Two upright 1.5 mm aluminium plates stand on a drone's wing spars and carry the tail boom with its motor. At the rear spar, a 16 mm aluminium tube, something has to keep the plates apart and pass their load into the tube without cutting into it.

- Plates: inner faces 34 mm apart, square to the spar, each with a 16.3 mm hole for it.
- The spar slides through after plates and sleeve are in place.
- Load: about 150 N across the spar in a hard landing, from a tail of some 0.65 kg.
- Inside the wing, dry, -25 to 55 °C.
- 60 a year.

On their own, the plates would hold the spar only by their edges: π x 16 x 1.5 = 75 mm² each. A sleeve that fills the space between them adds a bond of π x 16 x 34 = 1700 mm² on the spar, and 150 N over that is next to nothing.

So it is a plain tube, 34 mm long, which also sets the plates' distance. Its bore is 16.3 mm, like the holes, so the spar slides through with room for epoxy. A printed bore can come out 0.3 mm tight, which would take all of that room, so it is reamed to 16.3 mm before the sleeve goes between the plates. A wall of 2 mm gives each end a ring of 115 mm² to bond to its plate.

Printed PA12 is light, takes epoxy and needs no mould for 60 pieces.

The part in CadQuery (millimetres):

```python
"""Rear sleeve."""

import cadquery as cq

REAR_D = 16
SPAR_PLAY = 0.3
TAIL_BLOCK = 34

PYLON_X = TAIL_BLOCK / 2
SLEEVE_WALL = 2
d = REAR_D + SPAR_PLAY + 2 * SLEEVE_WALL
wall = SLEEVE_WALL
start = -PYLON_X
end = PYLON_X

result = (
    cq.Workplane("XY")
    .workplane(offset=start)
    .circle(d / 2)
    .circle(d / 2 - wall)
    .extrude(end - start)
)
```
